A small walking toy has a closed plastic body, and this piece finishes its front. A child clicks it on by hand and can pull it off again.

Datum: middle of the cross shaft that runs through the body from side to side, x to the body's left, y to the tail, z up.

- The body's front wall lies at y = −23 at z = 0, and leans to the tail by 0.9° above and below that. Its outline there is a rounded rectangle about 29 mm wide and 25 mm high, to be met flush.
- The wall has two windows, 1.65 mm wide and 3.3 mm high at their inner end, spanning x = ±4.9 to ±6.55 and centred on z = 6. Their mouths flare over the outer 0.7 mm, to 2.8 mm wide and 4.5 mm high.
- Behind each window a catch face looks to the tail at y = −16.75, on the side away from the middle. Another 1.8 mm is free behind it.
- Release under a straight pull of 10 to 25 N, many times over.
- The front should look like an insect's chest, not a blank cap.
- Indoor use, children's hands; 100,000 a year.

The cover needs a stiff shell and two springy hooks in one piece, so I mould it in ABS with a 1.5 mm wall. It is a shallow dome that carries the body's outline forward to y = −26.5.

Each hook is 3 mm wide and 1 mm thick, with a 0.4 mm barb facing outward. The deep catch face is useful: it leaves 6.2 mm of free blade. Bending 0.35 mm past the catch strains the root by about 1.5 × 1 × 0.35 / 6.2² = 1.4%, and a 0.5 mm radius there spreads it. The barb's back slopes at 55°, so a pull lets it go.

The mould parts at the rim, and a slide forms the notch behind each barb. For looks, a strip about 7.8 mm wide at its foot stands 0.9 mm proud between two grooves 0.35 mm deep.

The dome and strip alone give a child no hold to pull the cover off: at the rim its sides slope at nearly 40° to the pull, so fingers slip, and the strip's rounded edges leave only about 0.4 mm to pinch. So the rim has a nail slot at each side, level with the hooks, 8 mm long and about 1 mm high. The slots are cut in to x = ±8, through the wall for most of their length, so a nail can hook well under the edge; the body's front wall stands behind them. They open toward the rim, so the mould's core forms them without a slide.

The model, in CadQuery:

```python
"""Chest cover."""

import math
import cadquery as cq

DRAFT = 0.8  # degrees, on the hooks
SEAM = 0.1  # the hooks' roots lie so far behind CHEST_Y
HOOK_T = 1
HOOK_W = 3
HOOK_BARB = 0.4
HOOK_TIP = 1.6
HOOK_RAMP, HOOK_ROOT_R = 55, 0.5
WALL = 1.5
SKIN = [
    (-14.5, 16.5, -14.3, 14.2, 2.8, 2.8),
    (-10, 15.8, -14.1, 14.2, 2.8, 2.9),
    (-5.5, 13.9, -13.7, 13.7, 2.9, 3.1),
    (-1, 13.6, -13.6, 13.2, 3, 3.1),
    (4.5, 13.7, -14, 14.6, 3, 2.9),
    (11, 14.3, -14.8, 16.3, 3, 2.6),
    (18, 14.6, -15, 17, 3, 2.4),
    (27, 14.4, -15, 15.8, 3, 2.3),
    (35, 13.4, -14.3, 13.3, 2.9, 2.3),
    (42, 11.8, -13.2, 11, 2.7, 2.3),
    (48, 9.2, -11.2, 7.8, 2.5, 2.2),
]
CHEST_DOME, TAIL_DOME = (12, 3.2), (7.5, 1.8)  # depth and fullness of the two ends
CHEST_Y = -23  # the housing's front wall, under the chest cover
CHEST_HOOK_GRIP = 6.2
CHEST_HOOK = (6.5, CHEST_Y + SEAM + CHEST_HOOK_GRIP, 6)  # where it catches
STRIP_W, STRIP_RISE, STRIP_R, STRIP_Z = 8.4, 0.9, 0.5, (-8.2, 10.2)
GROOVE_X, GROOVE_W, GROOVE_DEPTH, GROOVE_Z = 5.2, 1, 0.35, (-11, 8)  # beside the strip
NAIL_X, NAIL_L, NAIL_H = (8, 16), 8, 1  # slots in the rim, level with the hooks, to pull the cover off by


def section(y, half, belly, back, full_belly, full_back):
    """The skin's outline at y. Both halves lean in from the seam, for draft."""
    edges = []
    for high, power in ((back, full_back), (belly, full_belly)):
        lean = 0.025 * abs(high)
        turns = [k * math.pi / 200 for k in range(201)]
        rise = [abs(math.sin(t)) ** (2 / power) if 0 < k < 200 else 0 for k, t in enumerate(turns)]
        fine = [cq.Vector((half - lean * r) * math.copysign(abs(math.cos(t)) ** (2 / power), math.cos(t)), y, high * r) for t, r in zip(turns, rise)]
        run = [0]
        for a, b in zip(fine, fine[1:]):
            run.append(run[-1] + (b - a).Length)
        points = [fine[0]]
        for k in range(1, 12):
            s = run[-1] * k / 12
            i = sum(r <= s for r in run) - 1
            points.append(fine[i] + (fine[i + 1] - fine[i]) * ((s - run[i]) / (run[i + 1] - run[i])))
        points.append(fine[-1])
        ways = [cq.Vector(-lean, 0, way * high).normalized() * (run[-1] / 12) for way in (1, -1)]
        edges.append(cq.Edge.makeSpline(points, tangents=ways, parameters=list(range(13)), scale=False))
    return cq.Wire.assembleEdges(edges)


def domed(row, depth, full):
    """Rows that close an end of the skin."""
    return [(row[0] + depth * (1 - f**full) ** (1 / full), *(size * f for size in row[1:4]), *row[4:]) for f in (0.94, 0.86, 0.75, 0.6, 0.45, 0.3, 0.12)]


def even(rows, count=34):
    """Rows at even steps, on curves that pass through the given ones and never overshoot them."""
    steps = [math.hypot(b[0] - a[0], max(abs(v - u) for u, v in zip(a[1:4], b[1:4]))) for a, b in zip(rows, rows[1:])]
    rates = [[(v - u) / h for u, v in zip(a, b)] for a, b, h in zip(rows, rows[1:], steps)]
    slopes = [rates[0], *([2 * p * q / (p + q) if p * q > 0 else 0 for p, q in zip(a, b)] for a, b in zip(rates, rates[1:])), rates[-1]]
    out = []
    for i in range(count):
        s, k = i * sum(steps) / (count - 1), 0
        while k < len(steps) - 1 and s > steps[k]:
            s, k = s - steps[k], k + 1
        t, h = s / steps[k], steps[k]
        out.append([(1 + 2 * t) * (1 - t) ** 2 * a + t * (1 - t) ** 2 * h * p + t * t * (3 - 2 * t) * b + t * t * (t - 1) * h * q for a, b, p, q in zip(rows[k], rows[k + 1], slopes[k], slopes[k + 1])])
    return out


def skin(inset=0.0):
    """The body as one solid, inset by so much."""
    rows = []
    for before, row, after in zip(SKIN[:1] + SKIN, SKIN, SKIN[1:] + SKIN[-1:]):
        sizes = [row[i] - math.copysign(1, row[i]) * inset * math.hypot(1, (after[i] - before[i]) / (after[0] - before[0])) for i in (1, 2, 3)]
        rows.append((row[0], *sizes, *row[4:]))
    rows = domed(rows[0], inset - CHEST_DOME[0], CHEST_DOME[1])[::-1] + rows + domed(rows[-1], TAIL_DOME[0] - inset, TAIL_DOME[1])
    return cq.Workplane(obj=cq.Solid.makeLoft([section(*row) for row in even(rows)]))


def hook_notch(grip, reach=1.5):
    """The notch behind a hook's barb, rounded at its root. Its ramp lets a pair of hooks go at 10 to 25 N, for rebuilding."""
    run = 1 / math.tan(math.radians(HOOK_RAMP))
    return (
        cq.Workplane("XZ")
        .polyline([(0, -grip), (reach, -grip), (reach, run), (1, run), (0, 0)])
        .close()
        .extrude(HOOK_W / 2 + 0.3, both=True)
        .edges(cq.selectors.NearestToPointSelector((0, 0, -grip)))
        .fillet(HOOK_ROOT_R)
    )


def hook_blade(length):
    """A hook before its notch is cut; it thickens toward its root."""
    grown = (length + HOOK_TIP) * math.tan(math.radians(DRAFT))
    lead_in = (
        cq.Workplane("XZ")
        .polyline([(-0.1, HOOK_TIP), (2 * HOOK_BARB + 0.1, 2 * HOOK_BARB + 0.4 - HOOK_TIP), (2, HOOK_TIP + 1), (-0.1, HOOK_TIP + 1)])
        .close()
        .extrude(HOOK_W, both=True)
    )
    return (
        cq.Workplane("XY", origin=((HOOK_BARB - HOOK_T) / 2, 0, -length))
        .rect(HOOK_T + HOOK_BARB + 2 * grown, HOOK_W + 2 * grown)
        .workplane(offset=length + HOOK_TIP)
        .rect(HOOK_T + HOOK_BARB, HOOK_W)
        .loft(ruled=True)
        .cut(lead_in)
    )


# a left and a right hook: z is the way in, and x points to the barb, which faces out
CHEST_HOOKS = [
    cq.Location(cq.Plane(origin=(hand * CHEST_HOOK[0], *CHEST_HOOK[1:]), xDir=(hand, 0, 0), normal=(0, 1, 0)))
    for hand in (1, -1)
]


def bib(grown=0.0):
    """What the chest cover takes of the skin."""
    y, lean = CHEST_Y + grown, 0.45
    return (
        cq.Workplane("YZ")
        .polyline([(y + lean, -30), (y, 0), (y + lean, 30), (-40, 30), (-40, -30)])
        .close()
        .extrude(30, both=True)
    )


outline = (
    cq.Sketch()
    .push([(0, sum(STRIP_Z) / 2)])
    .rect(STRIP_W, STRIP_Z[1] - STRIP_Z[0])
    .reset()
    .vertices(">Y")
    .fillet(STRIP_W / 2 - 0.3)
    .reset()
    .vertices("<Y")
    .fillet(1)
    .reset()
)
strip = (
    cq.Workplane("XZ", origin=(0, CHEST_Y, 0))
    .placeSketch(outline)
    .extrude(6, taper=5)
    .intersect(skin(-STRIP_RISE))
)
strip = strip.edges().filter(lambda e: e.BoundingBox().ymax < CHEST_Y - STRIP_R).fillet(STRIP_R)

grooves = (
    cq.Workplane("XZ", origin=(0, CHEST_Y, 0))
    .pushPoints([(hand * GROOVE_X, sum(GROOVE_Z) / 2) for hand in (1, -1)])
    .slot2D(GROOVE_Z[1] - GROOVE_Z[0], GROOVE_W, 90)
    .extrude(6)
    .cut(skin(GROOVE_DEPTH))
)

cover = skin().cut(grooves).union(strip).cut(skin(WALL)).intersect(bib(-0.02))
for place in CHEST_HOOKS:
    blade = cq.Workplane(obj=hook_blade(CHEST_HOOK_GRIP + 3).val().moved(place))
    cover = cover.union(blade.intersect(skin(WALL / 2)))
for place in CHEST_HOOKS:
    cover = cover.cut(cq.Workplane(obj=hook_notch(CHEST_HOOK_GRIP).val().moved(place)))

# nail slots, open toward the housing
nail_slots = (
    cq.Workplane("XZ", origin=(0, CHEST_Y - NAIL_H, 0))
    .pushPoints([(hand * sum(NAIL_X) / 2, CHEST_HOOK[2]) for hand in (1, -1)])
    .rect(NAIL_X[1] - NAIL_X[0], NAIL_L)
    .extrude(-NAIL_H - 1)
)

result = cover.cut(nail_slots)
```
